- Guides a toy's claw so that it curls as the boom moves. It swings about 34 degrees.
- Datum: its fixed pivot, where it must grip a pin's hexagon plug (for a 4.2 mm hole, collar 5.0 mm in diameter and 1.2 mm deep).
- Claw pivot: 60.3 mm away along x. The pin is 4.0 mm in diameter, with a split end that snaps through a 5 mm thick piece.
- The link runs between two moving faces 5.4 mm apart: the claw's at the claw pivot, and the boom's where it crosses the link's bend.
- Other models pin a part at x 18.4, 15.0 mm to one side of the line between the pivots. They also use a sliding pin on the limb from the datum to that point, a hexagon plug (for a 4.2 mm hole) on that limb's outer edge, and more holes on the other limb.
- Load: about 17 N, push or pull, if the arm is held.
- Made for 100,000 kits a year, one in each.

The third pin position lies 15 mm off the line between the pivots, so the link bends there. Its limbs are 23.8 and 44.5 mm long, with a bend of 59 degrees.

The bend turns a straight pull into bending: 17 N x 15 mm = 255 N mm at the knee. The worst place is beside the sliding pin's slot, where two strips 1.6 mm wide see roughly 20 MPa. Moulded ABS takes that. The thickness also leaves 0.2 mm beside each moving face.

The long limb has 1.1 mm rims round open pockets. The short limb stays solid round a 4.2 mm slot for the sliding pin. Both end holes have 5.2 mm seats in each face.

The long limb has three more holes, one of them in a boss that stands 2.5 mm proud, and a plug on the short limb's edge takes further pieces. The mould parts at the ribbed face and steps to that plug's axis, so it needs no slide.

The model, in CadQuery:

```python
"""Bent link. Flat at z = 0 and ribbed below it.
The origin is the fixed pivot. Here x runs along the short limb, 39.2 degrees off the brief's x, so the claw pivot lies at (46.7, 38.1)."""

import math
import cadquery as cq

DRAFT = 1
THICK = 5
WIDE = 7.2
RIM, FLOOR, EDGE, BOSS = 1.1, 1.4, 0.3, 7
HOLE, SEAT, SEAT_DEPTH = 4.2, 5.2, 1.2
LEAD = 0.3
CRUSH = 0.2
PLUG_TIGHT, GUIDE_CLEAR = 0.15, 0.05  # three corners of a plug are blunted to this interference, and three stand back from the hole
BENT_KNEE, BENT_LONG, BENT_ANGLE, BENT_HOLES, BENT_BOSS = 23.8, 44.5, 59, (9.4, 21.8, 35.6), 2.5
BENT_SLOT, BENT_PEG = (-4.8, -15.8), (-17.5, 7.6)


def polar(start, length, angle):
    return start[0] + length * math.cos(math.radians(angle)), start[1] + length * math.sin(math.radians(angle))


def carried(origin, angle, point):
    """Where a point of a link lies when the link's origin and angle are given."""
    return polar(polar(origin, point[0], angle), point[1], angle + 90)


BENT_END = polar((BENT_KNEE, 0), BENT_LONG, BENT_ANGLE)


def pin_hole(face=0, seated=True):
    """Pin holes: a straight land, and toward each face either a seat for the pin's collar or barb or a slight flare."""
    seat_flare = SEAT / 2 + SEAT_DEPTH * math.tan(math.radians(DRAFT))
    profile = [
        (0, -THICK),
        (seat_flare, -THICK),
        (SEAT / 2, SEAT_DEPTH - THICK),
        (HOLE / 2, SEAT_DEPTH - THICK),
        (HOLE / 2, -SEAT_DEPTH),
    ]
    if seated:
        profile += [(SEAT / 2, -SEAT_DEPTH), (seat_flare, face)]
    else:
        profile += [(HOLE / 2 + (face + SEAT_DEPTH) * math.tan(math.radians(0.7)), face)]
    profile += [(0, face)]
    return cq.Workplane("XZ").polyline(profile).close().revolve(360, (0, 0), (0, 1))


def hex_peg(origin, length):
    """The kit's plug, pushed in by thumb: a hexagon with three blunted corners that crush in a round hole, as a knurl does, and three that only guide."""
    plane = cq.Workplane("XZ", origin=origin)
    blank = plane.circle((HOLE + PLUG_TIGHT) / 2).extrude(length).faces("<Y").edges().chamfer(LEAD)
    hexagon = plane.polygon(6, HOLE + CRUSH).extrude(length)
    triangle = plane.polygon(3, 4 * (HOLE / 2 - GUIDE_CLEAR)).extrude(length)
    return hexagon.intersect(triangle).intersect(blank)


knee, half = (BENT_KNEE, 0), WIDE / 2 + 0.1
line = [polar(knee, along, BENT_ANGLE) for along in BENT_HOLES]
bend = half * math.tan(math.radians(BENT_ANGLE / 2))

# The two limbs, narrowing toward the flat face
short_outline = cq.Sketch().rect(BENT_KNEE + half, 2 * half).vertices("<X").fillet(3.6).reset()
short_limb = (
    cq.Workplane("XY", origin=((BENT_KNEE - half) / 2, 0, -THICK))
    .placeSketch(short_outline)
    .extrude(THICK, taper=DRAFT)
)
heel = (BENT_KNEE - bend - 2 * half / math.tan(math.radians(BENT_ANGLE)), -half)
long_outline = (
    cq.Sketch()
    .polygon([
        heel,
        (BENT_KNEE + bend, -half),
        carried(BENT_END, BENT_ANGLE, (half, -half)),
        carried(BENT_END, BENT_ANGLE, (half, half)),
        heel,
    ])
    .vertices("not <X")
    .fillet(3.6)
    .reset()
)
long_limb = (
    cq.Workplane("XY", origin=(0, 0, -THICK))
    .placeSketch(long_outline)
    .extrude(THICK, taper=DRAFT)
)
link = short_limb.union(long_limb).faces(">Z").edges().fillet(EDGE)

# Pockets between the hole bosses of the long limb; the short limb is solid
along_limb = cq.Plane(origin=(BENT_KNEE, 0, -THICK), xDir=(*polar((0, 0), 1, BENT_ANGLE), 0), normal=(0, 0, 1))
bosses = (
    cq.Workplane(along_limb)
    .pushPoints([(along, 0) for along in (0, *BENT_HOLES, BENT_LONG)])
    .circle(BOSS / 2)
    .extrude(THICK, taper=-DRAFT)
)
spread = 2 * THICK * math.tan(math.radians(DRAFT))
solid = (
    cq.Workplane("XY", origin=(BENT_KNEE / 2, 0, 0))
    .rect(BENT_KNEE + spread, 2 * half + spread)
    .extrude(-THICK, taper=DRAFT)
)
pockets = (
    cq.Workplane(along_limb)
    .center(BENT_LONG / 2, 0)
    .rect(BENT_LONG, 2 * (half - RIM))
    .extrude(THICK - FLOOR, taper=DRAFT)
    .cut(bosses)
    .cut(solid)
)
link = link.cut(pockets)

# Raised boss on the flat face
link = link.union(
    cq.Workplane("XY", origin=(*line[1], -0.5))
    .circle((WIDE - 0.4) / 2)
    .extrude(BENT_BOSS + 0.5, taper=DRAFT)
)

# Slot in the short limb
slot = [BENT_KNEE + x - 1 for x in BENT_SLOT]
link = link.cut(
    cq.Workplane("XY", origin=(sum(slot) / 2, 0, -THICK))
    .slot2D(slot[0] - slot[1] + HOLE, HOLE)
    .extrude(THICK, taper=-DRAFT)
)

for x, y in [(0, 0), BENT_END]:
    link = link.cut(pin_hole().translate((x, y, 0)))
for x, y in [knee, line[0], line[2]]:
    link = link.cut(pin_hole(seated=False).translate((x, y, 0)))
link = link.cut(pin_hole(BENT_BOSS, seated=False).translate((*line[1], 0)))

link = link.union(hex_peg((BENT_KNEE + BENT_PEG[0], 0.5 - half, -THICK / 2), BENT_PEG[1] - half + 0.5))

result = link
```
